For its looks, a small quadcopter wears a pair of backswept horns on its arched plastic roof; the user must be able to push them on and pull them off by hand. The roof has two openings, 1.8 mm wide and 2.1 mm long, from 5.6 to 7.4 mm either side of the centre line. Under the inner edge of each is a ledge 1.4 mm long, the height datum, whose underside slopes down toward the centre at 30 degrees; the roof's surface is about 2 mm above it. The horns must stay on in flight and in light knocks. We need 50,000 a year.

Pushing on and pulling off by hand calls for a springy plastic, so this is one nylon moulding: both horns joined by an arch that follows the roof, 0.9 mm thick in the middle and about 1.4 mm at the pegs.

Two pegs, 1.3 x 2 mm, go through the openings. Each has a barb 0.4 mm proud on its inner side. The openings are wider than the pegs on the outboard side, so the pegs spring outward as the barbs pass the ledges. The barbs' backs slope to match the ledges, and a firm pull slides them out again. Shoulders in front of and behind each peg land on the roof and set the height.

The horns sweep back to tips 1.2 mm wide and thicken underneath by up to 1 mm between tip and front edge. In the mould a single slide between the pegs, drawn forward, forms the backs of both barbs and the arch over them.

CAD program (FreeCAD, mm):

```python
"""Horns, placed as on the aircraft: x = 0 is the centre line and the front is toward -y.
The ledges, the brief's height datum, are at z = 32.4 at the openings' inner edges; the pegs' middles are at y = 0.4."""

import math
import FreeCAD as App
import Part
from FreeCAD import Vector

POST_TOP = 16.2
CANOPY_Z = POST_TOP
FAN_Y = -4
SIDE_Y = (-24, -19, -15, -12, -9, -6, -3, 0, 4, 9, 18)
SIDE_ROWS = {
    16.2: (5.8, 6.2, 7.7, 9.3, 11.4, 14.7, 19.2, 20.0, 14.6, 9.2, 8.0),
    17.0: (6.1, 6.3, 7.6, 9.2, 11.1, 14.1, 17.3, 17.5, 13.6, 9.2, 8.0),
    18.0: (6.4, 6.4, 7.6, 9.0, 10.8, 13.2, 15.0, 14.9, 12.6, 9.2, 8.0),
    19.5: (6.9, 6.6, 7.6, 8.9, 10.4, 12.1, 13.2, 13.1, 11.6, 9.2, 8.0),
    22.0: (7.6, 7.0, 7.7, 8.7, 9.8, 11.0, 11.7, 11.6, 10.7, 9.1, 8.0),
    25.0: (8.4, 7.6, 7.9, 8.7, 9.5, 10.3, 10.7, 10.6, 10.0, 8.9, 8.0),
    28.5: (9.5, 8.5, 8.5, 9.1, 9.7, 10.3, 10.6, 10.5, 10.1, 9.2, 8.3),
    33.0: (11.2, 10.2, 10.0, 10.4, 10.9, 11.4, 11.7, 11.6, 11.2, 10.3, 9.4),
    39.5: (13.6, 12.6, 12.3, 12.6, 13.0, 13.5, 13.8, 13.7, 13.3, 12.4, 11.4),
}
CROWN_ROWS = {
    -15: (19.6, 4.3, 17.7, 0, 15.6),
    0: (18.7, 4.3, 16.8, 0, 14.6),
    15: (18.7, 4.5, 16.7, 0, 14.5),
    30: (19.4, 5.4, 17.8, 0.1, 14.9),
    45: (20.8, 6.4, 19.4, 0.3, 15.5),
    60: (22.3, 7.2, 19.8, 0.4, 15.5),
    75: (22.1, 8.0, 18.4, 0.4, 14.7),
    90: (21.0, 8.5, 17.3, 0.4, 14.0),
    105: (20.4, 8.6, 16.9, 0.4, 13.8),
    120: (20.6, 8.2, 17.5, 0.4, 14.3),
    135: (20.7, 6.9, 19.0, 0.3, 15.0),
    150: (21.6, 5.4, 19.9, 0.1, 15.2),
    165: (20.4, 4.6, 19.3, 0, 14.8),
    180: (20.2, 4.4, 19.3, 0, 14.7),
    195: (21.3, 4.4, 20.3, 0, 15.5),
}
STEP_W, SHOULDER_BULGE, HEM = 0.2, 0.25, 3
TRIM_T, TRIM_EDGE = 0.9, 0.2
HORN_X = (0, 3, 6, 9, 12.5)
HORN_ROWS = {
    -4: (38.2, 37.6, 36.3, 34.9, 33.2),
    0: (37.6, 37.1, 36, 34.7, 33.2),
    3: (37.2, 36.9, 36.2, 35.4, 34.2),
    7: (38.4, 38.3, 38.0, 37.4, 36.4),
    13: (41.2, 41.2, 41.0, 40.7, 40.2),
}
HORN_SWELL = (0, 0.7, 1, 0.6, 0)  # each horn thickens underneath toward its root, by row
HORN_EDGE = [(0, -3), (10.8, -0.9), (10.8, 12.2), (9.6, 12.2), (7.2, 2.4), (0, 1.6)]
HORN_PEG = (6.2, 0.4, 1.3, 2, 32.4, 0.4)
PEG_SHOULDER = 0.4
PEG_LEAD_IN = 0.15
PEG_CORNER = 0.25
BARB_L, BARB_BACK = 1.4, 60  # a barb's back slopes, so that the trim pulls off by hand


def mirrored(half):
    """A whole outline from its +x half, which begins and ends on the centre line."""
    return [*half, *[(-x, y) for x, y in half[-2:0:-1]]]


def rate(values, places, k):
    """How fast a row of sizes changes at its k-th place."""
    a, b = max(k - 1, 0), min(k + 1, len(values) - 1)
    return (values[b] - values[a]) / (places[b] - places[a])


def spline(points, parameters):
    curve = Part.BSplineCurve()
    curve.interpolate(Points=list(points), Parameters=[float(p) for p in parameters])
    return curve


def loft(sections):
    return Part.makeLoft(sections, True, False, False, 8)


def halved(rows):
    """Rows of points, with one more half way between each two, on smooth ribs: a loft through few sections ripples."""
    ribs = [spline(rib, range(len(rows))) for rib in zip(*rows)]
    return [[rib.value(step / 2) for rib in ribs] for step in range(2 * len(rows) - 1)]


def flipped(points):
    return [Vector(-p.x, p.y, p.z) for p in reversed(points)]


def flanks():
    """The body between the two cheeks."""
    sections = []
    for left in halved([[Vector(x, y, z) for x, y in zip(row, SIDE_Y)] for z, row in SIDE_ROWS.items()]):
        right = flipped(left)
        sections.append(Part.Wire([
            spline(left, SIDE_Y).toShape(),
            Part.makeLine(left[-1], right[0]),
            spline(right, [-y for y in reversed(SIDE_Y)]).toShape(),
            Part.makeLine(right[-1], left[0]),
        ]))
    return loft(sections)


def cheek_x(body, y, z):
    z = max(z, CANOPY_Z + 0.1)
    inside = body.common(Part.makeLine(Vector(0, y, z), Vector(40, y, z)))
    return max(v.X for v in inside.Vertexes)


def crown_row(k, body):
    """The left half of one row of the crown, from the ridge over the shoulder and out round it."""
    angle = math.radians(list(CROWN_ROWS)[k])
    ridge, crease_x, crease_r, step, edge_r = list(CROWN_ROWS.values())[k]

    def at(p):
        return Vector(p.x, FAN_Y - p.y * math.cos(angle), CANOPY_Z + p.y * math.sin(angle))

    outer = at(Vector(0, edge_r, 0))
    top = Vector(0, ridge, 0)
    crease = Vector(crease_x, crease_r, 0)
    edge = Vector(cheek_x(body, outer.y, outer.z), edge_r, 0)
    quarter = Vector(crease_x / 2, ridge + 0.32 * (crease_r - ridge), 0)
    band = (edge - crease).normalize()
    inward = Vector(band.y, -band.x, 0)
    root = crease + band * STEP_W - Vector(0, step, 0)
    hem = edge + (edge - root).normalize() * HEM
    middle = (root + edge) * 0.5 - inward * (SHOULDER_BULGE * step)
    half = [top, quarter, crease, root, middle, edge, hem]
    return [at(p) for p in (*half, Vector(22, hem.y, 0), Vector(22, 32, 0))]


def crown():
    """All that lies outside nose, roof, shoulders and tail. The roof stands a small step above the shoulders."""
    body = flanks()
    sections = []
    for row in halved([crown_row(k, body) for k in range(len(CROWN_ROWS))]):
        roof, shoulder = row[:3], row[3:7]
        rest = [*row[-3:], *flipped(row[-3:])]
        sections.append(Part.Wire([
            spline([*flipped(roof[1:]), *roof], range(5)).toShape(),
            Part.makeLine(row[2], row[3]),
            spline(shoulder, (0, 1, 2, 4)).toShape(),
            *[Part.makeLine(a, b) for a, b in zip(rest, rest[1:])],
            spline(flipped(shoulder), (0, 2, 3, 4)).toShape(),
            Part.makeLine(*flipped(row[2:4])),
        ]))
    return loft(sections)


def pegs(peg, wider=0.0, longer=0.0):
    """The two upright pegs of an arched trim or, made larger, the blocks from which their shoulders are cut."""
    x, y, wide, long, catch, _ = peg
    wide, long = wide + wider, long + wider + longer
    bottom = catch - BARB_L
    pins = []
    for middle in (x, -x):
        pin = Part.makeBox(wide, long, 10, Vector(middle - wide / 2, y - long / 2, bottom))
        pin = pin.makeFillet(PEG_CORNER, [e for e in pin.Edges if e.BoundBox.ZLength > 9])
        if not wider:
            pin = pin.makeChamfer(PEG_LEAD_IN, [e for e in pin.Edges if e.BoundBox.ZMax < bottom + 0.01])
        pins.append(pin)
    return Part.makeCompound(pins)


def saddle(across, rows, above, below, swells=None):
    """A smooth arched slab whose faces lie `above` and `below` the rows; its outer parts may swell downward."""
    sections, xs = [], [-x for x in across[:0:-1]] + list(across)
    for (y, half), swell in zip(rows.items(), swells or [0] * len(rows)):
        zs = [*half[:0:-1], *half]
        upper, lower = [], []
        for k, (x, z) in enumerate(zip(xs, zs)):
            slant = math.hypot(1, rate(zs, xs, k), 0.3)
            upper.append(Vector(x, y, z + above * slant))
            lower.append(Vector(x, y, z - below * slant - swell * min(1, abs(x) / across[-2])))
        sections.append(Part.Wire([
            spline(upper, xs).toShape(),
            Part.makeLine(upper[-1], lower[-1]),
            spline(lower[::-1], xs).toShape(),
            Part.makeLine(lower[0], upper[0]),
        ]))
    return loft(sections)


def upper_face(trim):
    broad = sorted(trim.Faces, key=lambda f: f.Area)[-2:]
    return max(broad, key=lambda f: f.CenterOfMass.z)


def barb(face, catch, proud):
    """The section of a barb that stands off a peg's face toward the lower values, under a ledge."""
    return (
        (face + PEG_CORNER, catch),
        (face, catch),
        (face - proud, catch - proud / math.tan(math.radians(BARB_BACK))),
        (face + PEG_CORNER, catch - BARB_L),
    )


def shouldered_pegs(peg, across, rows):
    """Pegs under an arched trim, each with a shoulder that lands on the roof and a barb that points inward under it."""
    x, y, wide, long, catch, proud = peg
    shoulders = pegs(peg, 0.04, 2 * PEG_SHOULDER).common(crown())
    reach = long / 2 - PEG_CORNER
    section = [Vector(px, y - reach, pz) for px, pz in barb(x - wide / 2, catch, proud)]
    hook = Part.Face(Part.makePolygon(section + section[:1])).extrude(Vector(0, 2 * reach, 0))
    hooks = Part.makeCompound([hook, hook.mirror(Vector(0, 0, 0), Vector(1, 0, 0))])
    legs = shoulders.fuse(pegs(peg)).removeSplitter()
    legs = legs.fuse(hooks).removeSplitter()
    return legs.common(saddle(across, rows, -TRIM_T / 2, 10))


def make_horns():
    outline = [Vector(x, y, 0) for x, y in mirrored(HORN_EDGE)]
    plan = Part.Face(Part.makePolygon(outline + outline[:1])).extrude(Vector(0, 0, 50))
    for radius, chosen in (
        (8, lambda c: abs(c.x) < 1),
        (1, lambda c: abs(c.x) > 7 and c.y < 3),
        (0.4, lambda c: c.y > 12.19),
    ):
        corners = [e for e in plan.Edges if e.BoundBox.ZLength > 49 and chosen(e.CenterOfMass)]
        plan = plan.makeFillet(radius, corners)
    horns = plan.common(saddle(HORN_X, HORN_ROWS, 0, TRIM_T, HORN_SWELL))
    horns = horns.makeFillet(TRIM_EDGE, upper_face(horns).Edges)
    return horns.fuse(shouldered_pegs(HORN_PEG, HORN_X, HORN_ROWS)).removeSplitter()


result = make_horns()
Part.show(result)
```
